Wanted: the rear half of a toy robot's right foot, 200,000 a year, to meet a front half in the leg's seam. Measured from the hip's pivot as the leg stands, the floor is 59.6 mm below; the leg's rear half holds the foot by two 2 mm pegs, 42 mm down and 12.8 and 19.2 mm outward, which stand on faces 1.4 mm behind the seam, and the leg's hollow is about 35 mm wide and 19 mm deep to the rear at 48.5 mm down. The toy weighs 3 N and gets up from the splits with its legs leaning outward by up to 44° from standing, so that the feet slide inward over table or laminate under load before they stand flat.

While the leg leans, only the foot's inner edge is on the floor. If that edge were curved in plan, like the rest of the foot, the toy would balance on two points and could rock fore and aft. So I cut the foot back to a straight runner, 17.1 mm inward of the pegs' middle, with a 5 mm radius down to the sole. It rolls from the leaning position on to the flat sole without a step.

A tab, 12 mm wide and 1.35 mm thick, goes up into the leg. Its two 2.15 mm holes take the pegs, and it fits the 1.4 mm between leg and seam.

ABS, moulded with 1.4 mm walls, is stiff enough as a closed box and slides well on hard floors. The half is open only at the seam, so it draws to the rear without slides. Sole and runner lean by 0.6° for that, so the toy can tip that far fore and aft. The gate is on the tab, where nobody sees it.

CAD program (FreeCAD, mm):

```python
"""Right heel. x = 0 is midway between the pegs, 16 mm outward of the hip's pivot; z = 0 is level with the pivot; y = 0 is the seam, and the rear is +y.
It is drawn as a left heel, with outward +x, and mirrored at the end; on the finished piece outward is -x."""

import math
import FreeCAD as App
import Part
from FreeCAD import Vector

DRAFT, STEEP = 1.0, 0.6  # on walls; on sole, instep and runner
THIN = 1.4
SOLE_Z = -59.6
INSTEP_Z = -45.6
FOOT = tuple((z, -half - more, half, front, rear, 2.3, 2.3) for z, half, more, front, rear in (
    (-60, 12.6, 3.5, 18, 20.4), (-58.2, 15.4, 3.5, 21, 22.2), (-55.2, 17, 3, 22.8, 22.8), (-52, 17.2, 1.5, 22.6, 21.6), (-48.5, 15.4, 0, 20.4, 19), (-44.5, 13.2, 0, 16.6, 16.4)))
RUNNER_X, RUNNER_R = -17.1, 5  # the foot is cut back on its inner side to a straight runner, on which the robot rises
FOOT_PEGS, FOOT_PEG_Z, FOOT_PEG_D = (-3.2, 3.2), -42, 2


def lean(height, angle=DRAFT):
    return abs(height) * math.tan(math.radians(angle))


def blend(rows, count):
    """Rows at even steps, on curves that pass through the given ones without overshooting."""
    steps = [math.hypot(b[0] - a[0], max(abs(v - u) for u, v in zip(a[1:5], b[1:5]))) for a, b in zip(rows, rows[1:])]
    rates = [[(v - u) / h for u, v in zip(a, b)] for a, b, h in zip(rows, rows[1:], steps)]
    slopes = [rates[0], *([2 * p * q / (p + q) if p * q > 0 else 0 for p, q in zip(a, b)] for a, b in zip(rates, rates[1:])), rates[-1]]
    out = []
    for i in range(count):
        s, k = i * sum(steps) / (count - 1), 0
        while k < len(steps) - 1 and s > steps[k]:
            s, k = s - steps[k], k + 1
        t, h = s / steps[k], steps[k]
        out.append([(1 + 2 * t) * (1 - t) ** 2 * a + t * (1 - t) ** 2 * h * p + t * t * (3 - 2 * t) * b + t * t * (t - 1) * h * q
                    for a, b, p, q in zip(rows[k], rows[k + 1], slopes[k], slopes[k + 1])])
    return out


def sunk(rows, inset):
    """The rows of the surface that lies inset below a skin."""
    rows, out = blend(rows, round(1.5 * len(rows)) + 2), []
    for k, row in enumerate(rows):
        a, b = rows[max(k - 1, 0)], rows[min(k + 1, len(rows) - 1)]
        flares = [math.atan2(way * (b[i] - a[i]), b[0] - a[0]) for i, way in ((1, -1), (2, 1), (3, 1), (4, 1))]
        rise = inset * sum(map(math.sin, flares)) / 4
        cuts = [(inset - rise * math.sin(flare)) / math.cos(flare) for flare in flares]
        out.append((row[0] + rise, row[1] + cuts[0], row[2] - cuts[1], row[3] - cuts[2], row[4] - cuts[3], *row[5:]))
    return out


def skin(rows, inset=0.0):
    """The rear side of a lofted body, with draft at the seam and running a little past it."""
    sections = []
    for place, low, high, _, depth, _, full in sunk(rows, inset):
        points = []
        for angle in range(-18, 199, 18):
            c, s = math.cos(math.radians(angle)), math.sin(math.radians(angle))
            r = (abs(c) ** full + abs(s) ** full) ** (-1 / full)
            across = (low + high) / 2 + r * c * ((high - low) / 2 - lean(depth) * r * s)
            points.append(Vector(across, depth * r * s, place))
        curve = Part.BSplineCurve()
        curve.interpolate(Points=points, Parameters=[float(i) for i in range(len(points))])
        sections.append(Part.Wire([curve.toShape(), Part.LineSegment(points[-1], points[0]).toShape()]))
    return Part.makeLoft(sections, True, False, False, 8)


def rounded(corners, y, grow, least):
    """A convex polygon (x, z, radius) with round corners at y, grown outward."""
    points = [Vector(x, y, z) for x, z, _ in corners]
    arcs = []
    for k, (point, corner) in enumerate(zip(points, corners)):
        u = (points[k - 1] - point).normalize()
        v = (points[(k + 1) % len(points)] - point).normalize()
        half, middle = u.getAngle(v) / 2, (u + v).normalize()
        point, r = point - middle * (grow / math.sin(half)), max(corner[2] + grow, least)
        arcs.append((point + u * (r / math.tan(half)), point + middle * (r / math.sin(half) - r), point + v * (r / math.tan(half))))
    edges = []
    for arc, after in zip(arcs, arcs[1:] + arcs[:1]):
        edges += [Part.Arc(*arc).toShape(), Part.LineSegment(arc[2], after[0]).toShape()]
    return Part.Wire(edges)


def slab(corners, y0, y1, grow=0.0, draft=DRAFT):
    """A rounded polygon drawn out from y0 to y1; it narrows by its draft."""
    slope = lean(y1 - y0, draft)
    return Part.makeLoft([rounded(corners, y0, grow, slope + 0.1), rounded(corners, y1, grow - slope, 0.1)], True, True)


def oblong(x, z, wide, high, r=0.3):
    return [(x + i * wide / 2, z + j * high / 2, r) for i, j in ((-1, -1), (1, -1), (1, 1), (-1, 1))]


def foot_form(inset):
    """The left foot. Sole, instep and runner lean by the draft."""
    edge = [(RUNNER_X, SOLE_Z, RUNNER_R), (30, SOLE_Z, 0.3), (30, INSTEP_Z, 0.3), (RUNNER_X, INSTEP_Z, 0.3)]
    return skin(FOOT, inset).common(slab(edge, -12, 34, 0.15 - inset, STEEP))


def foot_half():
    half = foot_form(0).cut(foot_form(THIN))
    half = half.fuse(slab(oblong(0, FOOT_PEG_Z - 0.7, 12, 7, 1), -1, THIN - 0.05))  # tab between the leg's halves
    half = half.cut(Part.makeBox(300, 80, 350, Vector(-150, -80, -100)))  # all that lies beyond the seam
    for x in FOOT_PEGS:
        half = half.cut(Part.makeCylinder((FOOT_PEG_D + 0.15) / 2, 6, Vector(x, -3, FOOT_PEG_Z), Vector(0, 1, 0)))
    return half.removeSplitter()


piece = foot_half()

result = piece.mirror(Vector(0, 0, 0), Vector(1, 0, 0))
Part.show(result)
```
